This is the iron of a small brake magnet. Switched on, it pulls a steel armature, 38 mm across, over a gap of up to 0.14 mm against a 73 N spring.

Depths count from the pole face, on the axis. The coil's spool has a 17.2 mm bore, is 28.1 mm across and 10.9 long; resin covers it, so allow 0.9 mm more. The coil makes 6.7 W of heat. The spring, 8 mm across, gives its force at 12.52 mm long; 0.6 of that lies in the armature and 0.12 in the gap.

On a 33 mm circle, three M2.5 screws at 30, 150 and 270 degrees pull the face onto tubes 4.5 mm wide, heads seated at 12.6 mm. Two more at 210 and 330 seat at 13.8 mm. Heads are 5 mm wide. A 3 mm cable leaves at 90 degrees, 3 mm deep.

Stay within 42 mm across and 17 mm deep. 10,000 a year.

The flux must find the same iron all the way round. The inner pole is 17 mm across with the spring's 8.5 mm bore in it, which leaves 170 mm². The back wall behind the coil is 3.2 mm thick, and where the flux enters it that gives π × 17 × 3.2 = 171 mm², so neither chokes the other. The outer ring, 28.4 to 38 mm, has far more, and carries the tubes' ends but for a sliver at its chamfered inner edge.

Coil pocket and spring bore are both 11.8 mm deep: the spool plus its resin, and the spring's length less 0.72. With the back wall the body is 15 mm long.

Free-cutting steel 11SMnPb30 is magnetically soft enough and turns quickly from bar; pocket, holes and notches are milled, then it is zinc plated.

Open recesses in the back take the screw heads. The deeper three leave only 0.8 mm of iron over the pocket's edge, a local loss I accept for the short length. A U-shaped notch, 6 mm wide and 5 deep, lets out the cable with its resin.

CAD program (FreeCAD, mm):

```python
"""Magnet body. Back at z = 0, pole faces on top."""

import math
import FreeCAD as App
import Part
from FreeCAD import Vector

LEAD_IN = 0.3
M25_CLEAR = 2.9
BRAKE_D = 38.0
BODY_L = 15.0
SLEEVES = 3
SLEEVE_CIRCLE = 33.0
SLEEVE_START = 30
HEAD_RECESS_W, HEAD_RECESS_H = 7.0, 2.4
EXIT_W, EXIT_H = 6.0, 5.0
PLATE_RECESS_H = 1.2
POLE_D, POCKET_D, POCKET_H = 17.0, 28.4, 11.8
SPRING_BORE = 8.5
SPRING_POCKET_H = 11.8
BODY_BORE = 5.0


def polar(r, degrees):
    return r * math.cos(math.radians(degrees)), r * math.sin(math.radians(degrees))


SLEEVE_ANGLES = [SLEEVE_START + 360 / SLEEVES * k for k in range(SLEEVES)]
SLEEVE_HOLES = [polar(SLEEVE_CIRCLE / 2, a) for a in SLEEVE_ANGLES]
SPARE_ANGLES = [a + 180 / SLEEVES for a in SLEEVE_ANGLES]
PLATE_ANGLES = SPARE_ANGLES[1:]  # the cable takes the first spare place
PLATE_HOLES = [polar(SLEEVE_CIRCLE / 2, a) for a in PLATE_ANGLES]


def half_section(*points):
    """Half of a round piece, from (diameter, z) points."""
    corners = [Vector(d / 2, 0, z) for d, z in points]
    return Part.Face(Part.makePolygon(corners + corners[:1]))


def rim_notches(width, angles, height):
    """Round-ended notches from the sleeve circle out through the brake's rim."""
    r = width / 2
    near = SLEEVE_CIRCLE / 2
    far = near + width
    end = Part.Arc(Vector(near, r, 0), Vector(near - r, 0, 0), Vector(near, -r, 0)).toShape()
    sides = Part.makePolygon([Vector(near, -r, 0), Vector(far, -r, 0), Vector(far, r, 0), Vector(near, r, 0)])
    notch = Part.Face(Part.Wire([end] + sides.Edges)).extrude(Vector(0, 0, height))
    return [notch.rotated(Vector(0, 0, 0), Vector(0, 0, 1), a) for a in angles]


def exit_outline(y):
    """The U notch for the brake's cable, down from the pole face."""
    r = EXIT_W / 2
    low = BODY_L - EXIT_H
    high = BODY_L + EXIT_H
    end = Part.Arc(Vector(-r, y, low + r), Vector(0, y, low), Vector(r, y, low + r)).toShape()
    sides = Part.makePolygon([Vector(r, y, low + r), Vector(r, y, high), Vector(-r, y, high), Vector(-r, y, low + r)])
    return Part.Face(Part.Wire([end] + sides.Edges))


body = half_section(
    (BODY_BORE, 0),
    (BRAKE_D - 2 * LEAD_IN, 0),
    (BRAKE_D, LEAD_IN),
    (BRAKE_D, BODY_L - LEAD_IN),
    (BRAKE_D - 2 * LEAD_IN, BODY_L),
    (POCKET_D + 2 * LEAD_IN, BODY_L),
    (POCKET_D, BODY_L - LEAD_IN),
    (POCKET_D, BODY_L - POCKET_H),
    (POLE_D, BODY_L - POCKET_H),
    (POLE_D, BODY_L - LEAD_IN),
    (POLE_D - 2 * LEAD_IN, BODY_L),
    (SPRING_BORE + 2 * LEAD_IN, BODY_L),
    (SPRING_BORE, BODY_L - LEAD_IN),
    (SPRING_BORE, BODY_L - SPRING_POCKET_H),
    (BODY_BORE, BODY_L - SPRING_POCKET_H),
).revolve(Vector(0, 0, 0), Vector(0, 0, 1), 360)

holes = [Part.makeCylinder(M25_CLEAR / 2, BODY_L, Vector(x, y, 0)) for x, y in SLEEVE_HOLES + PLATE_HOLES]
body = body.cut(holes)
body = body.cut(rim_notches(HEAD_RECESS_W, SLEEVE_ANGLES, HEAD_RECESS_H))
body = body.cut(rim_notches(HEAD_RECESS_W, PLATE_ANGLES, PLATE_RECESS_H))
body = body.cut(exit_outline((POLE_D + POCKET_D) / 4).extrude(Vector(0, BRAKE_D / 2, 0)))

result = body
Part.show(result)
```
